With this knob, one on each side of a bench microscope, the user sets the fine focus: a turn moves the stage 0.20 mm, and 0.002 mm must be readable. It goes on a shaft that ends in 5 mm of M2.5 thread; measured outward from the shoulder behind that thread, the face of the 50.5 mm coarse knob lies at 4.1 mm, with a 7.7 mm hole round the shaft, an index line at its rim, and three 5.6 mm screw heads on a radius of 17.5 mm that stand out to 7.9 mm and should be covered. Turning takes up to 7 N mm, the knobs are wiped with 70% ethanol and get immersion oil on them, and 4,000 are needed a year.

A reading of 0.002 mm in 0.20 mm a turn asks for 100 divisions. The rim is 49.6 mm wide, just inside the coarse knob's edge, so the scale meets the index and its lines stand 3.14 x 49.6 / 100 = 1.56 mm apart. Every fifth line is longer.

At 4,000 a year I mould it in ABS. The skirt tapers while the floors of the lines run almost parallel to the axis, so the lines fade out upward and all 100 leave the mould in one straight pull. Dome and skirt are 2.1 to 2.7 mm thick, even enough to limit sink marks.

The cup clears the screw heads by about 1.8 mm, and its rim stops 0.5 mm short of the coarse knob so that they don't rub. A 7 mm hub reaches through the hole to the shoulder. Its 3.42 mm bore takes a pressed-in threaded insert of 3.5 mm. Ethanol and immersion oil on ABS still need a test, with the insert pressed in: it keeps the hub in tension, and there either liquid could start cracks.

CAD program (build123d, mm):

```python
"""Fine knob. Z points outward along the shaft and is 0 at the rim; the shaft's shoulder is at FINE_SEAT - FINE_X = -4.6.

FINE_X (rim) and FINE_SEAT (shoulder) are distances from the middle of the microscope.
"""

from build123d import *

CUT = Mode.SUBTRACT
FINE_X = 83.5
FINE_SEAT = 78.9


def polygon(points, r=0):
    with BuildSketch() as sketch:
        Polygon(*points, align=None)
        if r:
            fillet(sketch.vertices(), r)
    return sketch.sketch


def prism(outline, z0, z1, plane=Plane.XY, taper=0, mode=Mode.ADD):
    """Extrudes a sketch, or the polygon through some points, from z0 to z1 over the plane."""
    sketch = polygon(outline) if isinstance(outline, list) else outline
    return extrude(plane.offset(z0) * sketch, abs(z1 - z0), plane.z_dir * (1 if z1 > z0 else -1), taper=taper, mode=mode)


with BuildPart() as knob:
    with BuildSketch(Plane.XZ):
        with BuildLine():
            Polyline((0, 12.7), (0, 10), (1.55, 10), (1.71, 1), (1.71, FINE_SEAT - FINE_X), (3.5, FINE_SEAT - FINE_X), (3.65, 10.5), (12, 9.5), (21, 7), (22.6, 0), (24.8, 0), (23, 8.5))
            TangentArc((0, 12.7), (23, 8.5), tangent=(1, 0))
        make_face()
    revolve(axis=Axis.Z)
    ticks = [prism([(24.85 - 0.2 * h, 0), (26, 0), (26, h), (24.8 - 0.2 * h, h)], -0.15, 0.15, Plane.XZ, mode=Mode.PRIVATE) for h in (3, 2)]
    add([Rot(0, 0, 3.6 * k) * ticks[k % 5 > 0] for k in range(100)], mode=CUT)  # 0.002 mm each

result = knob.part
```
